The lower bearing of a valve stem, pressed into the valve's iron cover. Depths are from its thrust face, down positive.

- Cover: a step 42.5 mm across with its floor at 4, then a 28 mm bore from 4 to 14, with a 30° lead-in that is 29 mm across at the top. The bore is bare iron and must stay dry.
- An O-ring, 37 mm inside, lies in the step round the part.
- The gland above has a 34.6 mm recess and is centred by the part's top 2 mm.
- Stem: 21.8 mm shank with a 34 mm collar that bears on the thrust face. It carries a 2.5 mm O-ring on an 18 mm groove floor at depth 7, which wants about 20 per cent squeeze and enters from above.
- Thrust 15 kN at slow turning, greased.
- Water at 16 bar below, up to 120 °C.
- 3,000 a year.

Steel turning on iron would gall and rust, so the bearing is phosphor bronze, turned from bar.

The 22 mm bore leaves 2 mm for the stem's 2.5 mm O-ring, the 20 per cent squeeze asked for. A 30° lead-in at the thrust face lets that ring enter uncut.

The flange is 34.5 mm across and 4 mm thick. It covers the whole collar, and its upper half centres the gland with 0.1 mm of play. Inside the lead-in the contact ring runs from 23 to 34 mm, 492 mm², so 15 kN gives 30 MPa.

The seat is 0.05 mm larger than its bore, for a press fit, with a tapered end to start it. A press fit alone may weep, so a groove near the lower end takes a 2 mm O-ring on a 25 mm floor. It is squeezed 25 per cent and keeps the bare iron above it dry, but alone it would let the last 3 mm below it get wet. So after pressing, the cover is turned over and the open gap round the tapered end, up to 0.5 mm wide and 0.9 mm deep, is wiped free of grease and filled flush, out to the cover's coat, with an epoxy that bears water at 120 °C. It sets before the stem goes in. The fill shuts the water out of the whole bore, and the O-ring stands behind it.

The part in CadQuery (millimetres):

```python
"""Bonnet bush. A bearing for the stem and its O-rings, standing on its thrust face."""

from math import radians, tan
import cadquery as cq

JOINT_Z = 111
STROKE = 84
HEAD_TOP = 93
BONNET_H = 78
CEILING = HEAD_TOP + STROKE - JOINT_Z
SEAL_H = 2
BUSH_BORE, BUSH_D, BUSH_FLANGE_D, BUSH_FLANGE_T, PRESS = 22, 28, 34.5, 4, 0.05
BONNET_BUSH_L = BONNET_H - SEAL_H - CEILING + BUSH_FLANGE_T
LEAD_IN, LEAD_IN_ANGLE = 0.5, 30
LEAD_IN_L = LEAD_IN / tan(radians(LEAD_IN_ANGLE))
BUSH_CORD, BUSH_RING_ID, BUSH_GROOVE_W, BUSH_RING_END = 2, 25, 2.65, 3.5  # an O-ring round the bush keeps the seat between it and the flange dry; epoxy, filled in round the tapered end after pressing, keeps the rest dry
length = BONNET_BUSH_L

bore, seat, flange = BUSH_BORE / 2, (BUSH_D + PRESS) / 2, BUSH_FLANGE_D / 2
bush = (
    cq.Workplane("XZ")
    .polyline([(bore + LEAD_IN, 0), (flange, 0), (flange, BUSH_FLANGE_T), (seat, BUSH_FLANGE_T), (seat, length - LEAD_IN_L),
               (seat - LEAD_IN, length), (bore, length), (bore, LEAD_IN_L)])
    .close()
    .revolve(360, (0, 0, 0), (0, 1, 0))
)
groove = (
    cq.Workplane("XY", origin=(0, 0, length - BUSH_RING_END - BUSH_GROOVE_W / 2))
    .circle(BUSH_RING_ID / 2 + BUSH_CORD)
    .circle(BUSH_RING_ID / 2)
    .extrude(BUSH_GROOVE_W)
)

result = bush.cut(groove)
```
